Under a small cable hood on the side of a brake housing we need a seal against hose water. It must also protect two thin wires where they pass the metal.

Origin: the centre of an 8 mm window in the housing's flat side, x toward the motor's rear. The wall is 3.9 mm thick at its thinnest. A plug, 2.7 x 4.5 mm, has to pass the window at assembly.

The hood covers x from -10 to 5.6 and is 10.8 mm wide. At its front end a rubber bush round the cable fills a bay from -8.8 to -5.8, 8 mm wide, and its underside must seal too. Two ears, 8 mm wide with round ends, carry screws at y = ±10. The screws' threaded holes go right through the wall, and thread locker seals them. Metal sleeves 4.5 mm across round the screws hold hood and housing exactly 0.8 mm apart.

The housing reaches about 100 °C. Annual quantity: 20,000.

The sleeves fix the gap at 0.8 mm, so a flat sheet of that thickness would not be squeezed at all. I make the sheet 0.8 mm thick and add a bead 1 mm wide and 0.2 mm high. Only the bead is compressed, by a fifth of the full height, and that needs little screw force on a small hood.

The bead runs round the window and crosses under the bush's bay, so it closes the joint to the bush as well. The screws stand outside it, and there the locker in their threads keeps the water out. Outline and ears follow the hood, with 4.5 mm holes for the sleeves.

A tube moulded on the underside lines the window. It is 3.3 mm long, so it ends inside the wall, and its draft leaves it 0.74 mm thick. Its 6.4 mm bore passes the plug, which measures 5.2 mm across its corners, and keeps the wires off the drilled edge.

Sheet, bead and tube in one piece call for moulding, in nitrile.

CAD program (FreeCAD, mm):

```python
"""Brake gasket. Its sleeve lines the window, and is wide enough for the coil's plug."""

import math

import FreeCAD as App
import Part
from FreeCAD import Vector

LIMITER_D = 4.5
GASKET_T, BEAD_W, BEAD_H = 0.8, 1, 0.2                              # only the bead is squeezed
SLEEVE_T, SLEEVE_L = 0.8, 3.3
BRAKE_SCREW_Y = 10
BRAKE_WINDOW_D = 8
HOOD_FROM = -10
HOOD_TO = 5.6
HOOD_W = 10.8
HOOD_WALL = 1.2
EAR_W = 8
BRAKE_BAY = (3, 8)
BRAKE_EARS = [(0, k * BRAKE_SCREW_Y) for k in (1, -1)]


def rounded_box(x_from, x_to, width, radius, z, height):
    """A plate centred on the x axis, with its upright edges rounded."""
    box = Part.makeBox(x_to - x_from, width, height, Vector(x_from, -width / 2, z))
    upright = [e for e in box.Edges if abs(e.CenterOfMass.z - (z + height / 2)) < 1e-6]
    return box.makeFillet(radius, upright)


def bead(x_from, x_to, width):
    """The sealing bead on a gasket, by its middle line."""
    h = BEAD_W / 2
    outer = rounded_box(x_from - h, x_to + h, width + BEAD_W, BEAD_W, GASKET_T, BEAD_H)
    inner = rounded_box(x_from + h, x_to - h, width - BEAD_W, BEAD_W / 4, GASKET_T, BEAD_H)
    return outer.cut(inner)


BRAKE_BAY_X = HOOD_FROM + HOOD_WALL


def brake_outlet_plate():
    return rounded_box(HOOD_FROM, HOOD_TO, HOOD_W, 1, 0, GASKET_T)


def brake_ears():
    r, y = EAR_W / 2, BRAKE_SCREW_Y
    outline = Part.Wire([
        Part.LineSegment(Vector(r, -y, 0), Vector(r, y, 0)).toShape(),
        Part.Arc(Vector(r, y, 0), Vector(0, y + r, 0), Vector(-r, y, 0)).toShape(),
        Part.LineSegment(Vector(-r, y, 0), Vector(-r, -y, 0)).toShape(),
        Part.Arc(Vector(-r, -y, 0), Vector(0, -y - r, 0), Vector(r, -y, 0)).toShape(),
    ])
    return Part.Face(outline).extrude(Vector(0, 0, GASKET_T))


gasket = brake_outlet_plate().fuse(brake_ears()).removeSplitter()
gasket = gasket.fuse(
    bead(BRAKE_BAY_X + BRAKE_BAY[0] / 2, HOOD_TO - BEAD_W + 0.3, HOOD_W - 2 * BEAD_W + 0.6)
).removeSplitter()

# the sleeve narrows downwards, its bore widens upwards, both by 1 degree
draft = math.tan(math.radians(1))
window_r = BRAKE_WINDOW_D / 2
bore_r = window_r - SLEEVE_T
bore_l = SLEEVE_L + GASKET_T
sleeve = Part.makeCone(window_r - SLEEVE_L * draft, window_r, SLEEVE_L, Vector(0, 0, -SLEEVE_L))
bore = Part.makeCone(bore_r, bore_r + bore_l * draft, bore_l, Vector(0, 0, -SLEEVE_L))
gasket = gasket.fuse(sleeve).removeSplitter().cut(bore)

for x, y in BRAKE_EARS:
    gasket = gasket.cut(Part.makeCylinder(LIMITER_D / 2, GASKET_T + 2, Vector(x, y, -1)))

result = gasket.removeSplitter()
Part.show(result)
```
